This pinion carries the first wheel of a mini servo's gear train and passes 12 mN m on to the next gear, turning at about 6,000 rpm on a hardened 1.2 mm pin, with grease put in once for life. Heights count from the deck: a bush offers its thrust face at 0.1 mm, the next gear on the same pin rests on this one at 2.8 mm, and the wheel to be carried has a 2.2 mm bore and is 0.7 mm thick. The driven wheel, 7.05 mm away, has 38 teeth of module 0.3, 20 degrees, shifted by −0.5, and lies between 1.35 and 2.35 mm; 30,000 pinions go into a year's servos.

It has to be gear and bearing at once. There is no room for a separate liner: nine teeth, which the 7.05 mm centre distance asks for, leave a root of 2.25 mm round a 1.2 mm pin. Phosphor bronze runs well on hardened steel, and its teeth see only 12 / 1.35 = 9 N, about 100 MPa over the driven wheel's 1 mm face.

It is turned from bar and hobbed. The shift is +0.5 against undercut, and the outside is cut to 3.5 mm so that the tips keep a land of 0.11 mm.

A 2.22 mm spigot goes through the wheel with 0.02 mm of press, and stands out 0.1 mm below as the thrust face. The shoulder above it sets the wheel's height. Pressing would close the bore, so the bore is reamed to 1.21 mm afterwards. That leaves 0.5 mm of wall, and 0.01 mm of play on the pin.

The part in CadQuery (millimetres):

```python
"""First pinion. It stands on its thrust face at z = 0, which is 0.1 mm above the deck."""

from math import acos, cos, degrees, pi, radians, sin, tan
import cadquery as cq

FIRST_PINION = dict(module=0.3, teeth=9, shift=0.5, outside=3.5, backlash=0.02)
PRESSURE_ANGLE = 20
PIN_D = 1.2
RUNNING_PLAY = 0.01
NOSE_H = 0.1
LEAD_IN = 0.1
GEAR_BORE_D = PIN_D + RUNNING_PLAY
PRESS = 0.02  # of the spigot into the wheel
FIRST_WHEEL_B = 0.7
FIRST_PINION_B = 1.9
FIRST_SEAT_D = 2.2


def level(z):
    return cq.Workplane("XY", origin=(0, 0, z))


def polar(radius, angle):
    return radius * cos(radians(angle)), radius * sin(radians(angle))


def toothed(plane, module, teeth, shift, outside, backlash):
    """The outline of an involute gear, with a tooth on +X."""
    pitch, alpha = module * teeth / 2, radians(PRESSURE_ANGLE)
    base, tip = pitch * cos(alpha), outside / 2
    root = pitch - module * (1.25 - shift)
    start = max(base, root)
    middle = (start + tip) / 2
    thickness = module * (pi / 2 + 2 * shift * tan(alpha)) - backlash

    def half_angle(radius):
        roll = acos(min(base / radius, 1))
        return degrees(thickness / (2 * pitch) + tan(alpha) - alpha - tan(roll) + roll)

    step = 360 / teeth
    outline = plane.moveTo(*polar(root, -half_angle(start)))
    for k in range(teeth):
        a = k * step
        if root < start:
            outline = outline.lineTo(*polar(start, a - half_angle(start)))
        outline = (
            outline
            .threePointArc(polar(middle, a - half_angle(middle)), polar(tip, a - half_angle(tip)))
            .threePointArc(polar(tip, a), polar(tip, a + half_angle(tip)))
            .threePointArc(polar(middle, a + half_angle(middle)), polar(start, a + half_angle(start)))
        )
        if root < start:
            outline = outline.lineTo(*polar(root, a + half_angle(start)))
        outline = outline.threePointArc(
            polar(root, a + step / 2), polar(root, a + step - half_angle(start))
        )
    return outline.close()


def spigot_pinion(gear, face_width, spigot_d, seat_l):
    """A solid pinion that stands on its spigot."""
    radius, height = spigot_d / 2, seat_l + NOSE_H
    spigot = (
        cq.Workplane("XZ")
        .polyline([(0, 0), (radius - LEAD_IN / 2, 0), (radius, LEAD_IN), (radius, height), (0, height)])
        .close()
        .revolve(360, (0, 0, 0), (0, 1, 0))
    )
    return spigot.union(toothed(level(height), **gear).extrude(face_width))


pinion = (
    spigot_pinion(FIRST_PINION, FIRST_PINION_B, FIRST_SEAT_D + PRESS, FIRST_WHEEL_B)
    .faces(">Z")
    .workplane(origin=(0, 0, 0))
    .hole(GEAR_BORE_D)
)

result = pinion
```
